Design the upper shell of a serving robot's base. It covers the electronics and stands right under the lowest tray, so it gets the spills.

Datum: the floor midway between the drive wheels; x forward, y sideways, z up.

- Lower shell: its upper edge runs from z 157 at the tail to about 252 at the sides and 177 at the nose. A tongue 5 mm high stands on it, set 1.8 mm in from the outside.
- Two upright covers start at z 320, over x 52 to 169 and y 213 to 256. Columns of 60 x 21 mm rise through them, leaning 10 degrees back. Round each column sits a closed-cell foam seal, 4 mm thick, at z 316 to 320; the shell must close on its rim.
- Deck: top at z 188; 4.8 mm screws come up at (211, ±108) and (-152, ±214).
- Electronics reach z 250; the tray's underside is at z 355.
- Two cameras look out through 40 x 19 mm windows centred at (209, ±31, 215), turned out 45 degrees and up 35.
- A switch housing passes the tail through a 90 x 38 mm opening at z 164.
- It must lift 250 mm up the columns for service.
- Yearly need: 3,000.

Spills decide the seam. A lip 1.5 mm thick laps 4.4 mm down outside the lower shell's tongue, so water runs off over the joint and not into it.

At 3,000 a year, one injection moulding in white ABS, 3 mm thick, gives the lip, bosses and ribs together. A dome rises to z 287 over the electronics, and still leaves 68 mm under the tray. Beside it the surface falls toward nose and tail, which drains it.

At z 320 the shell ends in two open mouths, wide enough to slide up over the leaning columns. The foam seals fill them, and keep what runs down the covers off the electronics.

Four bosses stand on the deck and take the screws from below, so none show. Four ribs on each side stiffen the side walls and reach down behind the tongue, which they back up against a kick.

Two flared recesses in the nose give each camera a flat seat for its window, with a slot behind. The tail is cut out round the switch housing.

The model, in FreeCAD:

```python
"""Base top. Its lip sheds spills over the skirt's tongue. With the lowest tray and the lower covers off, it slides 250 up the uprights and bares the boards."""

import math
import FreeCAD as App
import Part
from FreeCAD import Vector

WALL = 3  # of most moulded shells
SEAM = 0.6  # gap between two shells
LAP, LIP, LAP_PLAY = 5, 1.5, 0.3  # lapped seams: overlap, outer lip, play behind it
SIDES = (1, -1)  # left, right
PLAN = [(251, 0), (244, 90), (227, 160), (205, 204), (169, 238), (115, 255), (30, 261), (-60, 258), (-135, 248), (-196, 225), (-234, 178), (-249, 100), (-254, 0)]
HULL = [(8, -234, 235, 234), (58, -246, 245, 250), (108, -252, 250.5, 258.5), (158, -254, 252, 261), (218, -252.5, 250.5, 259.7), (278, -251, 249, 258), (338, -249.5, 247.5, 256.3)]
WAVE = [(-300, 157), (-135, 157, 330), (50, 253, 130), (150, 250, 130), (212, 211, 100), (300, 134)]  # between skirt and base top
SHOULDER = [(-300, 205), (-165, 215, 450), (52, 291, 40), (54, 348), (164, 348), (177, 276, 70), (222, 225, 150), (300, 154)]
FOOT_Z = 320
INNER_Y = 213  # inner faces of the uprights
SCOOP = [(-190, 240), (-100, 242), (-10, 249), (70, 255), (140, 252), (195, 238), (245, 215)]  # hollow between the uprights' feet: x, floor
SCOOP_SECTION = [(211.3, 1.45), (210, 1), (207.6, 0.72), (198.5, 0.42), (174, 0.19), (130, 0.06), (70, 0.01), (0, 0)]  # y, share of the height from floor to seam
DOME = [(-238, 120, 204), (-228, 155, 229), (-208, 180, 250), (-172, 200, 268), (-110, 212, 281), (-30, 214, 287), (50, 205, 285), (115, 185, 275), (165, 160, 258), (205, 130, 231)]  # x, half width, crown
DOME_SECTION = [(1, 0), (0.95, 0.42), (0.78, 0.76), (0.44, 0.95), (0, 1)]  # shares of half width and height
DOME_FOOT = 188
CREASE_R = 7
TOP_RIBS = (-178, -125, -72, -18)
RIB_T = 1.8
EYE_X, EYE_Y, EYE_Z, EYE_TILT, EYE_SPLAY = 214, 36, 205, 35, 45  # foot, lean and outward turn of the two camera walls in the nose
EYE_RECESS = [(0, 21), (120, 34)]
EYE_BROW, EYE_FLARE = 21, 0.1  # height of the leaning wall; slope of the other walls
HOUSING_Z = 164
HOUSING = (88, 36)
DECK_Z = 182
DECK_T = 6
DECK_TOP = DECK_Z + DECK_T
TOP_SCREWS = [(x, s * y) for s in SIDES for x, y in ((211, 108), (-152, 214))]
EYE_PITCH = 20


def shifted(corners, inset):
    """The corners of an anticlockwise outline, moved inward."""
    out = []
    for a, b, c in zip(corners[-1:] + corners, corners, corners[1:] + corners):
        u, v = (Vector(*b[:2]) - Vector(*a[:2])).normalize(), (Vector(*c[:2]) - Vector(*b[:2])).normalize()
        p = Vector(*b[:2]) + Vector(-u.y - v.y, u.x + v.x, 0) * (inset / (1 + u.dot(v)))
        out.append((p.x, p.y, max(b[2] - math.copysign(1, u.cross(v).z) * inset, 0) if len(b) > 2 and b[2] else 0))
    return out


def outline(corners, inset=0):
    """A face through corners (u, v) or (u, v, radius)."""
    corners, turns = shifted(list(corners), inset), []
    for a, b, c in zip(corners[-1:] + corners, corners, corners[1:] + corners):
        p, r = Vector(*b[:2]), b[2]
        u, v = (Vector(*a[:2]) - p).normalize(), (Vector(*c[:2]) - p).normalize()
        half = u.getAngle(v) / 2
        turns.append([p + u * (r / math.tan(half)), p + (u + v).normalize() * (r * (1 / math.sin(half) - 1)), p + v * (r / math.tan(half))] if r else [p])
    edges = []
    for s, t in zip(turns, turns[1:] + turns):
        if len(s) > 1:
            edges.append(Part.Arc(*s).toShape())
        if (s[-1] - t[0]).Length > 1e-6:
            edges.append(Part.makeLine(s[-1], t[0]))
    return Part.Face(Part.Wire(edges))


def both_sides(half, axis=0):
    """A half outline, followed by its mirror image."""
    return [*half, *(tuple(-v if k == axis else v for k, v in enumerate(c)) for c in half[::-1] if c[axis])]


def along_x(face, x0=-400, x1=400):
    """A face drawn in (y, z), extruded from x0 to x1."""
    return face.rotated(Vector(0, 0, 0), Vector(1, 1, 1), 120).translated(Vector(x0, 0, 0)).extrude(Vector(x1 - x0, 0, 0))


def along_y(face, y0=-400, y1=400):
    """A face drawn in (x, z), extruded from y0 to y1."""
    return face.rotated(Vector(0, 0, 0), Vector(1, 0, 0), 90).translated(Vector(0, y0, 0)).extrude(Vector(0, y1 - y0, 0))


def rod(d, start, end, d_end):
    """A cone from one point to another."""
    way = Vector(*end) - Vector(*start)
    return Part.makeCone(d / 2, d_end / 2, way.Length, Vector(*start), way)


def arch(points):
    """A smooth curve through points, closed by a line."""
    points = [Vector(*p) for p in points]
    curve = Part.BSplineCurve()
    curve.interpolate(Points=points, Parameters=[float(k) for k in range(len(points))])
    return Part.Wire([curve.toShape(), Part.makeLine(points[-1], points[0])])


def hull(inset=0):
    """The side wall of the base, from the hem to the feet of the uprights."""
    nose, tail, half = PLAN[0][0], PLAN[-1][0], max(y for _, y in PLAN)
    ring = both_sides(PLAN, axis=1)
    steps = [0.0]
    for a, b in zip(ring, ring[1:] + ring):
        steps.append(steps[-1] + math.dist(a, b))
    rings = []
    for z, x0, x1, w in HULL:
        curve = Part.BSplineCurve()
        curve.interpolate(
            Points=[Vector(x0 + inset + (x - tail) / (nose - tail) * (x1 - x0 - 2 * inset), y / half * (w - inset), z) for x, y in ring],
            PeriodicFlag=True,
            Parameters=steps,
        )
        rings.append(Part.Wire([curve.toShape()]))
    return Part.makeLoft(rings, True, False, False, 8)


def halved_hull(inset=0):
    """The hull with its wall in two faces, left and right."""
    wall = next(f.Surface for f in hull(inset).Faces if isinstance(f.Surface, Part.BSplineSurface))
    u0, u1, v0, v1 = wall.bounds()
    middle = (u0 + u1) / 2
    faces = []
    for a, b in ((u0, middle), (middle, u1)):
        half = wall.copy()
        half.segment(a, b, v0, v1)
        faces.append(half.toShape())
    edges = [e for f in faces for e in f.Edges]
    for z in (HULL[0][0], HULL[-1][0]):
        faces.append(Part.Face(Part.Wire([e for e in edges if abs(e.CenterOfMass.z - z) < 1])))
    return Part.Solid(Part.Shell(faces))


def under(line, inset=0, floor=0):
    """All that lies below a side outline."""
    return along_y(outline([(line[0][0], floor), (line[-1][0], floor), *line[::-1]], inset))


def scoop(inset=0):
    """The hollow between the feet of the uprights, which runs out in the nose."""
    sections = []
    for x, floor in SCOOP:
        low = floor - inset
        sections.append(arch([(x, y * (1 + 0.77 * inset / INNER_Y), low + (FOOT_Z - low) * v) for y, v in both_sides(SCOOP_SECTION)]))
    return Part.makeLoft(sections, True, False, False, 8)


def dome(inset=0):
    """The swelling over the electronics."""
    sections = []
    for k, (x, w, top) in enumerate(DOME):
        a, b = DOME[max(k - 1, 0)], DOME[min(k + 1, len(DOME) - 1)]
        rise = math.atan2(b[2] - a[2], b[0] - a[0])
        x, w, top, foot = x + inset * math.sin(rise), w - inset, top - inset * math.cos(rise), DOME_FOOT - inset
        sections.append(arch([(x, w * u, foot + (top - foot) * v) for u, v in both_sides(DOME_SECTION)]))
    return Part.makeLoft(sections, True, False, False, 8)


def creases(body, low, high):
    """Edges between a body's lofted wall and its other faces, within two heights."""
    wall = [e for f in body.Faces if isinstance(f.Surface, Part.BSplineSurface) for e in f.Edges]
    rest = [e for f in body.Faces if not isinstance(f.Surface, Part.BSplineSurface) for e in f.Edges]
    return [e for e in wall if low < e.CenterOfMass.z < high and any(e.isSame(r) for r in rest)]


def new_edges(a, b, combined):
    """Edges of a combined body that lie on no edge of the two it was made from."""
    old = Part.Compound(a.Edges + b.Edges)
    found = []
    for e in combined.Edges:
        middle = e.valueAt((e.FirstParameter + e.LastParameter) / 2)
        if Part.Vertex(middle).distToShape(old)[0] > 1e-3:
            found.append(e)
    return found


def base_body(inset=0):
    """The base above its belt: shoulders, the feet of the uprights, nose and dome."""
    body = hull(inset).common(under(SHOULDER, inset, 130 - 3 * inset)).Solids[0]
    body = body.makeFillet(CREASE_R - inset, creases(body, 150, HULL[-1][0] - 1)).Solids[0]
    hollow, swelling = scoop(inset), dome(inset)
    hollowed = body.cut(hollow).Solids[0]
    if not inset:
        hollowed = hollowed.makeFillet(4, [e for e in new_edges(body, hollow, hollowed) if e.CenterOfMass.z < HULL[-1][0] - 1]).Solids[0]
    whole = hollowed.fuse(swelling).Solids[0]
    return whole if inset else whole.makeFillet(10, new_edges(hollowed, swelling, whole))


def leaning(x, z, angle):
    """A plane on the centre line that faces forward and leans back by angle; its own x runs to the left."""
    c, s = math.cos(math.radians(angle)), math.sin(math.radians(angle))
    return App.Placement(Vector(x, 0, z), App.Rotation(Vector(0, 1, 0), Vector(-s, 0, c), Vector(c, 0, s), "ZXY"))


EYES = [App.Placement(Vector(EYE_X, s * EYE_Y, 0), App.Rotation(Vector(0, 0, 1), s * EYE_SPLAY)) for s in SIDES]
EYE_PLANE = leaning(0, EYE_Z, EYE_TILT) * App.Placement(Vector(0, 12, 0), App.Rotation())  # a camera's wall, before it is moved to one of the EYES


def housing_opening():
    return along_x(outline(both_sides([(HOUSING[0] / 2 + 1.2, HOUSING_Z - HOUSING[1] / 2 - 1), (HOUSING[0] / 2 + 0.6, HOUSING_Z + HOUSING[1] / 2 + 1)])), -300, -235)


def on_wall(x, z):
    """How far out a line from the centre plane meets the inner face of the base's wall."""
    return max(v.Y for v in Part.makeLine(Vector(x, 0, z), Vector(x, 400, z)).common(hull(WALL)).Vertexes)


def wave_z(x):
    return max(v.Z for v in Part.makeLine(Vector(x, 0, 1), Vector(x, 0, 400)).common(under(WAVE)).Vertexes)


def eye_recesses(inset=0):
    """The flared recesses in the nose that the two stereo cameras look out of; above its window a wall stands up."""
    (_, root), (reach, mouth) = EYE_RECESS
    tilt, levels = math.radians(EYE_TILT), []
    brow = EYE_BROW - inset * math.tan(tilt / 2)
    for h in (-inset, brow, 3 * EYE_BROW):
        x, flare = -inset / math.cos(tilt) - min(h, brow) * math.tan(tilt) - max(h - brow, 0) * EYE_FLARE, h * EYE_FLARE + inset
        levels.append(outline(both_sides([(x, root + flare), (x + reach, mouth + flare)], axis=1)).OuterWire.translated(Vector(0, 0, EYE_Z + h)))
    recess = Part.makeLoft(levels, True, True)
    return [recess.transformed(eye.toMatrix()) for eye in EYES]


def top_ribs():
    """They brace the base top's side walls, and reach down behind the skirt, whose tongue they hold against a kick."""
    ribs = []
    for x in TOP_RIBS:
        rim = wave_z(x)
        wall = min(on_wall(x + a, rim + h) for a in (-1, 1) for h in (-4, LAP))
        levels = []
        for h, inward, t in ((-4, 4, RIB_T - 0.4), (70, 9, RIB_T + 1)):
            y, z = wall - inward, rim + h
            levels.append([Vector(x - t / 2, y, z), Vector(x + t / 2, y, z), Vector(x + t / 2, y + 30, z), Vector(x - t / 2, y + 30, z)])
        low, high = levels
        sides = [[low[k - 1], low[k], high[k], high[k - 1]] for k in range(4)]
        rib = Part.Solid(Part.Shell([Part.Face(Part.makePolygon(c + c[:1])) for c in [low, high, *sides]]))
        slot = along_x(outline([(wall - LAP_PLAY - 0.6, rim - 5), (300, rim - 5), (300, rim + LAP + 2), (wall - LAP_PLAY, rim + LAP + 2)]))
        rib = rib.cut(slot)
        ribs += [rib, rib.mirror(Vector(0, 0, 0), Vector(0, 1, 0))]
    return ribs


top = base_body().cut(eye_recesses())
bosses = [rod(9.6, (x, y, DECK_TOP), (x, y, 260), 11).cut(rod(4, (x, y, DECK_TOP), (x, y, 260), 2.7)) for x, y in TOP_SCREWS] + top_ribs()
top = top.cut(under(WAVE, -SEAM).cut(eye_recesses(2 * WALL)).cut(bosses))
top = top.cut(Part.makeBox(600, 600, 400 - FOOT_Z + SEAM / 2, Vector(-300, -300, FOOT_Z - SEAM / 2)))
top = top.cut(under(WAVE, -LAP - SEAM, 120).common(halved_hull(LIP)).cut(eye_recesses(2 * WALL)).cut(bosses))
top = top.cut(base_body(WALL).cut(eye_recesses(WALL)).cut(bosses))
top = top.cut(housing_opening())

# openings behind the cameras' windows
w, h = 7.5 / 2, (EYE_PITCH + 11) / 2
opening = outline([(-w, -h, 3), (w, -h, 3), (w, h, 3), (-w, h, 3)]).extrude(Vector(0, 0, 30))
opening.translate(Vector(EYE_PLANE.Base.x - 0.5, 0, EYE_Z - 1))
top = top.cut([opening.transformed(eye.toMatrix()) for eye in EYES])

result = top.removeSplitter()
Part.show(result)
```
